The way into a work basket is closed by a bar that riders lift and that drops shut behind them. It hangs between two upright round posts, 35 mm in diameter and 583 mm apart, and needs a guide on each post; the guides come to rest on a rail below and stop under another 515 mm higher. They work in mud, water and paint chips, must hold when a person leans on the bar, and are needed at 40 a year.

A gate that sticks gets tied open, so I give it generous play. The guide is a piece of thick S235 tube, 38 bore and 50 outside, sawn to 240 and painted. The 3 mm of play on the post lets grit fall through, and chipped paint doesn't jam it.

Length keeps the bar level. With 3 of play over 240, a bar lifted at one end tilts by about 7 mm over the 583 between the posts. A sleeve half as long would let it tilt twice as far.

Length also lets the bar drop by itself. Lifted at one end and let go, the bar can hang from that sleeve alone: its weight, 292 from the post, presses each end of the sleeve on the post with 292 / 240 = 1.22 times that weight, and friction at the two ends holds it only from a coefficient of 1 / (2 x 1.22) = 0.41. Gritty painted steel has 0.3 to 0.4, just under that, so the bar slides down. A sleeve of 120 would lock from 0.21, and the way in could stay open behind a rider.

Of the 515 between the rails, 240 is sleeve, so the bar rises 275. I ask the bar's designer to have it welded with its axis 115 above the sleeve's foot, not 25: lifted, it then stands 390 above the lower rail instead of 300, and leaves more room to step in. The model below lacks the bar and its weld. The 6 mm wall is thick enough to weld the bar to without burning through, and it spreads a leaning person's push along the post. There are no holes and no fasteners to lose.

The part in build123d (millimetres):

```python
"""Gate sleeve."""

import functools
from build123d import *

S235 = "mild steel S235"
ORANGE = "#e8681c paint"
LEAD_IN = 1
RAILING_D = 35
GATE_SLEEVE_D, GATE_SLEEVE_L = 50, 240  # so long that a bar lifted at one end doesn't lock on its post
pieces = {}


def title(make):
    """A piece's name: make_boom_tube gives "Boom tube"."""
    return make.__name__.removeprefix("make_").replace("_", " ").capitalize()


def listed(**entry):
    def enter(make):
        pieces[title(make)] = entry if "bought" in entry else {"folder": make.__name__.removeprefix("make_"), **entry}
        return functools.cache(make)

    return enter


def made(material, finish, **more):
    return listed(material=material, finish=finish, **more)


def ring(bore, outer, length, c=LEAD_IN):
    """A sleeve that stands on z = 0, with its four edges chamfered by c."""
    with BuildPart() as part:
        with BuildSketch():
            Circle(outer / 2)
            Circle(bore / 2, mode=Mode.SUBTRACT)
        extrude(amount=length)
        if c:
            chamfer(part.edges().filter_by(GeomType.CIRCLE), c)
    return part.part


@made(S235, ORANGE)
def make_gate_sleeve():
    return ring(RAILING_D + 3, GATE_SLEEVE_D, GATE_SLEEVE_L, 0)


result = make_gate_sleeve()
```
